Two of these pins carry one jaw of a timber grab. Each stands still in the jaw and turns in two hardened bushes in the frame. Distances run inward from the jaw's outer face.

- 0 to 33 mm: jaw plates, bored 50 mm. 93 to 108 mm: a lever of the same jaw, bored 50 mm. The pin may not stand out beyond either.
- 35.5 to 90.5 mm: the bushes, 50.05 mm bore when fitted, with a 3 mm gap between them centred at 63 mm. Grease must reach that gap from outside.
- An M8 lock screw crosses the jaw plate 9 mm in, 16 mm to one side of the pin's axis.
- Load: up to 139 kN across the pin, between the bushes' ends.
- The outer end is struck by logs.
- The jaw swings 114 degrees in mud; 300 a year.

The supports are centred 84 mm apart. Even with the whole load at mid-span, bending is 139 x 84 / 4 = 2.9 kN m, or about 240 MPa in a 50 mm pin. The grease hole raises that locally, so I take 42CrMo4, turned, induction hardened where the bushes run, and ground to 49.92 mm. That leaves 0.13 mm of clearance in the bushes.

The length is 108 mm, flush at both ends.

Grease enters at the outer end. The nipple sits in a recess 20 mm across and 14 mm deep, where logs can't knock it off. A 9 mm drilling leads inward, and a 4 mm cross hole at 63 mm opens into the gap between the bushes.

The lock screw's 9 mm hole goes right through the pin, so the screw holds it on both sides. At 16 mm off the axis it misses the recess by 1.5 mm. Chamfers of 1.5 mm help the pin into its seats.

The part in build123d (millimetres):

```python
"""Short main pin."""

import math
from build123d import *

WIDTH = 476
TINE_T = 15
SHORT_DOUBLER_T = 10
KEEPER_T = 18
WIDE_Y = WIDTH / 2 - KEEPER_T - TINE_T  # inner face of the outer tines
PASSING = 5                             # gap between the jaws where they cross
NARROW_Y = WIDE_Y - PASSING - SHORT_DOUBLER_T - TINE_T
LEVER_T = 15
LEVER_Y = 107.5
MAIN_D = 50
PIN_PLAY = 0.08
PIN_LEAD = 1.5
KEEPER_LOCK = (8, 80, 9, 14, 39, -16)
RECESS_D, RECESS_L = 20, 14
NIPPLE_D = 10
NIPPLE_PITCH = 1
NIPPLE_TAP, GREASE_AT, GREASE_D = 9, 63, 4
LEVER_IN = LEVER_Y - LEVER_T / 2
LONG_PIN_L, SHORT_PIN_L = (y + TINE_T + KEEPER_T - LEVER_IN for y in (WIDE_Y, NARROW_Y))


def turned(points):
    """A solid of revolution about z, from its half section as (diameter, z)."""
    with BuildPart() as piece:
        with BuildSketch(Plane.XZ) as section:
            Polygon(*[(d / 2, z) for d, z in points], align=None)
        revolve(section.sketch, Axis.Z)
    return piece.part


def drilling(at, way, d, depth, point=True):
    """The room that a drill leaves, full size to depth; 140 degrees at its point."""
    tip = d / 2 / math.tan(math.radians(70)) if point else 0
    return Plane(at, z_dir=way) * turned([(0, 0), (d, 0), (d, depth), (0, depth + tip)])


def pin_section(d, length):
    d -= PIN_PLAY
    return [(0, 0), (d - 2 * PIN_LEAD, 0), (d, PIN_LEAD), (d, length - PIN_LEAD), (d - 2 * PIN_LEAD, length), (0, length)]


def pin(d, length, lock_at, lock):
    """z runs in from the locked end; the lock screw passes through along y."""
    with BuildPart() as piece:
        add(turned(pin_section(d, length)))
        add(drilling((lock[5], d / 2, lock_at), (0, -1, 0), lock[2], d, False), mode=Mode.SUBTRACT)
    return piece.part


length = SHORT_PIN_L

with BuildPart() as piece:
    add(pin(MAIN_D, length, KEEPER_T / 2, KEEPER_LOCK))
    add(drilling((0, 0, 0), (0, 0, 1), RECESS_D, RECESS_L, False), mode=Mode.SUBTRACT)
    add(drilling((0, 0, RECESS_L), (0, 0, 1), NIPPLE_D, NIPPLE_TAP, False), mode=Mode.SUBTRACT)
    add(drilling((0, 0, 0), (0, 0, 1), NIPPLE_D - NIPPLE_PITCH, GREASE_AT + GREASE_D), mode=Mode.SUBTRACT)
    add(drilling((0, MAIN_D / 2, GREASE_AT), (0, -1, 0), GREASE_D, MAIN_D / 2), mode=Mode.SUBTRACT)

result = piece.part
```
